A piano hinge joins the lid of a parts washer to the tank's rear rim. This pin runs through the whole hinge and has to stay in it for the life of the washer.

- Datum: the outer end of the first knuckle.
- Knuckles: 24 in a row, alternately on the lid and on the tank. They are 3.5 mm inside and 5.9 mm outside, and the last one ends 599.4 mm from the datum.
- The pin goes in from one side, after the lid and tank have been painted.
- Motion: the lid turns 54° each time it is opened.
- Load: across the pin, about 315 N from the stay that props the lid, when the lid's front edge is pushed with 15 N.
- Environment: degreaser splashes and vapour. The surfaces rub, and the pin cannot be reached for repainting.
- 8,000 a year.

A coating on this pin would be rubbed off by the knuckles, so the material itself must resist rust. I choose 304 stainless wire.

At 3 mm it has 0.5 mm of play in the 3.5 mm knuckles. Over 600 mm that play matters: the curled knuckles never line up perfectly, and the wire still has to be pushed through all 24. Strength is ample. If the whole 315 N crossed at a single joint between two knuckles, 7.07 mm² would see about 45 MPa.

The wire is cut and cold-headed at one end. The other end stays plain until it is through, and is then peened to the same shape. Each head is 4.5 mm across and 1.2 mm high, which takes only 2.7 mm of wire. The heads overlap the bore by 0.5 mm all round, so the pin cannot creep out, and they stay within the knuckles' outline. Between them the wire measures 599.4 mm, the length of the row.

The model, in FreeCAD:

```python
"""Hinge pin. Headed at one end, and peened at the other once it is in.

It lies along z with the origin at mid-length, so the outer end of the first knuckle is at z = -299.7.
"""

import FreeCAD as App
import Part
from FreeCAD import Vector

KNUCKLE = 25
KNUCKLES = 12
KNUCKLE_PLAY = 0.6
WIRE = 3
WIRE_HEAD = (4.5, 1.2)
HINGE_L = 2 * KNUCKLE * KNUCKLES
WIRE_L = HINGE_L - KNUCKLE_PLAY  # between the pin's heads

r, end, (d, h) = WIRE / 2, WIRE_L / 2, WIRE_HEAD

wire = Part.makeCylinder(r, WIRE_L, Vector(0, 0, -end))
heads = [Part.makeCylinder(d / 2, h, Vector(0, 0, z)) for z in (-end - h, end)]

result = wire.multiFuse(heads).removeSplitter()
Part.show(result)
```
